Design the top eye of an oil-filled shock absorber for a model crawler. It hangs the shock on a 4.6 mm steel ball and closes the top of the oil chamber.

Distances run down the shock from the ball's centre. A screwed metal cap has a 7.6 mm hole from 4.0 to 4.8 mm, then an 8.5 mm recess down to 5.8 mm. The shock body's rim is at 6.45 mm, with a 7 mm bore. A rubber ring, 6.8 mm inside and 0.8 mm thick, must seal on that rim. The eye is fitted through the cap from below.

The ball is 6 mm wide over its 3 mm necks, and the shock tilts up to 25° on it. The ball must press in and pull out by hand tool for repairs. Allow 40 N along the shock on landing. 12,000 a year.

The ball has to snap in, so the eye needs a springy plastic: unfilled PA6, moulded. Its seat is a 4.7 mm sphere, 1.8 mm wide, with a mouth of about 4.34 mm. The 4.6 mm ball stretches the mouth by a quarter of a millimetre, then turns with 0.1 mm of play. Flared edges lead it in from either side.

The ring is 7 mm across and 2.8 mm wide, so it passes up through the cap's 7.6 mm hole. Below it an 8.4 mm flange catches under the cap and carries the pull. The flange's lower face presses the rubber ring to 0.65 mm against the body's rim. A landing pushes instead of pulling, so its 40 N passes from the rim to the flange through this ring alone: 1.7 N on each millimetre of its 24 mm round. The ring is then squeezed thinner, by roughly a tenth of a millimetre, and the eye sinks with it; the seal only tightens. A 6.7 mm spigot runs on to 6.7 mm below the ball, a quarter of a millimetre into the bore, and stops the ring slipping inward.

The part in build123d (millimetres):

```python
"""Shock eye. Its ball turns about z; the shock hangs along +x."""

import math
from build123d import *

SEAT_D = 4.7
SEAT_W = 1.8
EYE_R, EYE_W = 3.5, 2.8
CAP_TOP = 4
CAP_LIP = 4.8
EYE_FLANGE, EYE_SPIGOT = 5.8, 6.7  # the spigot keeps the cap's seal on the body's rim


def rounded_path(corners):
    """For each corner of a closed outline: where its arc starts, its middle, its end and its centre."""
    arcs = []
    for before, here, after in zip(corners[-1:] + corners[:-1], corners, corners[1:] + corners[:1]):
        p, radius = Vector(*here[:2]), here[2] if len(here) > 2 else 0
        a, b = (Vector(*before[:2]) - p).normalized(), (Vector(*after[:2]) - p).normalized()
        half, inward = math.acos(max(-1, min(1, a.dot(b)))) / 2, (a + b).normalized() if radius else a
        centre = p + inward * (radius / math.sin(half))
        arcs.append((p + a * (radius / math.tan(half)), centre - inward * radius, p + b * (radius / math.tan(half)), centre))
    return arcs


def outline(corners):
    """A face from corners (x, y) or (x, y, radius)."""
    arcs, edges = rounded_path(list(corners)), []
    for (start, middle, end, _), (following, *_) in zip(arcs, arcs[1:] + arcs[:1]):
        if (end - start).length > 1e-6:
            edges.append(Edge.make_three_point_arc(start, middle, end))
        edges.append(Edge.make_line(end, following))
    face = Face(Wire(edges))
    return face if face.normal_at().Z > 0 else -face


def oblong(x0, x1, y0, y1, r=0):
    return outline([(x0, y0, r), (x1, y0, r), (x1, y1, r), (x0, y1, r)])


def prism(face, z0, z1, on=Plane.XY, mode=Mode.ADD, draft=0):
    """Extrudes a face from z0 to z1 of a plane; with draft it narrows on the way."""
    face = on.offset(z0) * face
    return extrude(face if z1 > z0 else -face, abs(z1 - z0), taper=draft, mode=mode)


def turned(profile, on=Plane.XY, mode=Mode.ADD, arc=360):
    """Revolves corners (r, z) or (r, z, radius) about a plane's z axis."""
    section = Plane(on.origin, on.x_dir, -on.y_dir) * outline(profile)
    return revolve(section, Axis(on.origin, on.z_dir), arc, mode=mode)


ALONG_X = Plane.YZ  # its x and y are y and z
SIDE = Plane.XZ  # its x and y are x and z


def ball_seat():
    """The spherical seat in an eye about z, with a lead-in on both sides."""
    r = SEAT_D / 2
    mouth = math.sqrt(r * r - SEAT_W ** 2 / 4)
    with BuildSketch(SIDE) as section:
        with BuildLine():
            ThreePointArc((mouth, -SEAT_W / 2), (r, 0), (mouth, SEAT_W / 2))
            Polyline((mouth, SEAT_W / 2), (mouth + 1, SEAT_W / 2 + 1.2), (0, SEAT_W / 2 + 1.2), (0, -SEAT_W / 2 - 1.2), (mouth + 1, -SEAT_W / 2 - 1.2), (mouth, -SEAT_W / 2))
        make_face()
    revolve(section.sketch, Axis.Z, mode=Mode.SUBTRACT)


def eye_ring():
    turned([(0, -EYE_W / 2), (EYE_R, -EYE_W / 2, 0.6), (EYE_R, EYE_W / 2, 0.6), (0, EYE_W / 2)])


with BuildPart() as eye:
    eye_ring()
    prism(oblong(0, CAP_TOP, -EYE_R + 0.02, EYE_R - 0.02), 0.1 - EYE_W / 2, EYE_W / 2 - 0.1)
    turned([(0, CAP_TOP - 0.3), (3.5, CAP_TOP - 0.3), (3.7, CAP_TOP), (3.7, CAP_LIP), (4.2, CAP_LIP), (4.2, EYE_FLANGE),
            (3.35, EYE_FLANGE), (3.3, EYE_SPIGOT), (0, EYE_SPIGOT)], ALONG_X)
    ball_seat()

result = eye.part
```
